We need the outer side and back of a steel cabinet that carries a hardness tester, one on the right and one on the left, 24 a year. Measure x from the cabinet's middle, y from the front edge of the base's side bays and z from the base's upper face.

The base ends at x = 400 and y = 555, and the cabinet top's underside is at z = 656. An inner wall, x = 137 to 140, ends at y = 552. Three drawer slides lie on the side wall's inner face, at x = 397, with fixing points at y = 57 and 477 and z = 178, 375 and 572. Each drawer carries 25 kg. A rear service cover is held at x = 150, z = 38, 328 and 618.

The cabinet carries up to 15 kN in all. Dry hall.

Side and back can be one sheet with a single bend, which removes a corner weld. I laser cut it from 3 mm S235 and bend it with a 3 mm inside radius: 555 mm deep, 263 mm across the back and 656 mm high. The back leg ends at x = 137, so it laps the inner wall's rear edge, where it can be welded.

Sheet this thin buckles long before it yields. The side, 555 mm wide and 656 mm high with a free front edge, does so at about 6 MPa, if I count its welded ends as hinged. If this one wall took the whole 15 kN, its section of about 2,450 mm² would see just that, with no margin. But the right and left walls share the load: even without the inner walls' help they see 3 MPa, half the buckling stress, so 3 mm is enough.

Right and left differ only in the heights of the slide holes. I cut each hole twice, mirrored about mid-height: twelve of 4.5 mm. The same piece then serves on the left upside down, and the shop keeps one drawing. The service cover's three M4 threads are already symmetric. Two hand holes of 65 x 55 mm are mirrored in the same way.

The model, in build123d:

```python
"""Outer wall."""

from functools import cache
from build123d import *

X, Y, Z = Vector(1, 0, 0), Vector(0, 1, 0), Vector(0, 0, 1)
CUT = Mode.SUBTRACT
SIDES = (1, -1)
PITCH = {3: 0.5, 4: 0.7, 5: 0.8, 6: 1, 8: 1.25, 10: 1.5, 12: 1.75, 20: 2.5}
CLEARANCE = {3: 3.4, 4: 4.5, 5: 5.5, 6: 6.6, 8: 9, 10: 11, 12: 13.5}
CABINET_TOP = 700
CABINET_BACK = 600
FOOT_HALF = 140
BASE_Z, BASE_T, TOP_T, WALL_T = 22, 12, 10, 3
WALL_Z = (BASE_Z + BASE_T, CABINET_TOP - TOP_T)
WALL_X, WALL_FRONT = 400, 45
DRAWER_PITCH = 197
DRAWER_Z = [212 + DRAWER_PITCH * k for k in range(3)]
RUNNER_FRONT = 62
RUNNER_HOLES = (40, 460)
SERVICE_SCREWS = [(150, z) for z in (-290, 0, 290)]
hole_table = []  # every drilled hole of the pieces built so far, for the shop


def span(size):
    return size if isinstance(size, (tuple, list)) else (-size, size)


def rod(d, points, way, length, mode=Mode.ADD):
    with Locations(*[Plane(Vector(p), z_dir=way) for p in (points if isinstance(points, list) else [points])]):
        Cylinder(d / 2, length, align=(Align.CENTER, Align.CENTER, Align.MIN), mode=mode)


def outline(points):
    """A sketch through corners (u, v) or (u, v, radius)."""
    face = Face(Wire.make_polygon([p[:2] for p in points]))
    for u, v, radius in (p for p in points if len(p) > 2 and p[2]):
        face = face.fillet_2d(radius, [face.vertices().sort_by_distance((u, v, 0))[0]])
    return face


def oblong(u, v, radius=0):
    (u0, u1), (v0, v1) = span(u), span(v)
    return [(u0, v0, radius), (u1, v0, radius), (u1, v1, radius), (u0, v1, radius)]


def prism(axis, limits, sketch, mode=Mode.ADD, taper=0):
    """Extrudes a sketch in (y, z), (x, z) or (x, y) along the axis, from the first limit to the second."""
    start, end = span(limits)
    plane, way = {"x": (Plane.YZ, X), "y": (Plane.XZ, Y), "z": (Plane.XY, Z)}[axis]
    face = Pos(way * start) * (plane * (outline(sketch) if isinstance(sketch, list) else sketch))
    way = way if end > start else -way
    extrude(face if face.normal_at().dot(way) > 0 else -face, amount=abs(end - start), taper=taper, mode=mode)


def bent(path, thickness, radius):
    """The section of bent sheet that lies to the left of the path, with that inside radius, unless a corner (u, v, radius) has its own."""
    points, insides = [Vector(*p[:2]) for p in path], [(*p, radius)[2] for p in path]
    ways = [(b - a).normalized() for a, b in zip(points, points[1:])]
    right, left = [], []
    for p, r, a, b in zip(points, insides, [ways[0], *ways], [*ways, ways[-1]]):
        q, turn = p + Z.cross(a + b) * (thickness / (1 + a.dot(b))), a.cross(b).Z
        radii = (0, 0) if abs(turn) < 1e-6 else (r + thickness, r) if turn > 0 else (r, r + thickness)
        right.append((p.X, p.Y, radii[0]))
        left.append((q.X, q.Y, radii[1]))
    return right + left[::-1]


def drilled(d, points, way, depth, **more):
    rod(d, list(points), way, depth, CUT)
    hole_table.extend(dict(d=d, at=Vector(p), way=way, depth=depth, **more) for p in points)


def tapped(size, points, way, depth, through=False, pitch=None):
    pitch = pitch or PITCH[size]
    rod(size, list(points), way, depth, CUT)
    drilled(round((size - pitch) * 10) / 10, points, way, depth if through else depth + 3 * pitch, tap=size, pitch=pitch, tap_depth=depth, through=through)


def on_y(y, points):
    return [(x, y, z) for x, z in points]


def runner_holes():
    return [(RUNNER_FRONT + y, z) for y in RUNNER_HOLES for z in DRAWER_Z]


@cache
def make_outer_wall():
    """Side and back in one; its holes are doubled, so that it serves upside down on the left.
    Here y = 0 lies 45 before the sheet's front edge, and z = 0 at mid-height, 328 above the base."""
    middle = sum(WALL_Z) / 2
    with BuildPart() as wall:
        prism("z", (WALL_Z[1] - WALL_Z[0]) / 2, bent([(WALL_X, WALL_FRONT), (WALL_X, CABINET_BACK), (FOOT_HALF - WALL_T, CABINET_BACK)], WALL_T, WALL_T))
        drilled(CLEARANCE[4], [(WALL_X, y, s * (z - middle)) for y, z in runner_holes() for s in SIDES], -X, WALL_T)
        tapped(4, on_y(CABINET_BACK, SERVICE_SCREWS), -Y, WALL_T, through=True)
        for s in SIDES:
            prism("x", (WALL_X - WALL_T, WALL_X), oblong((455, 520), sorted((s * 250, s * 305)), 14), CUT)  # hand hole
    return wall.part


result = make_outer_wall()
```
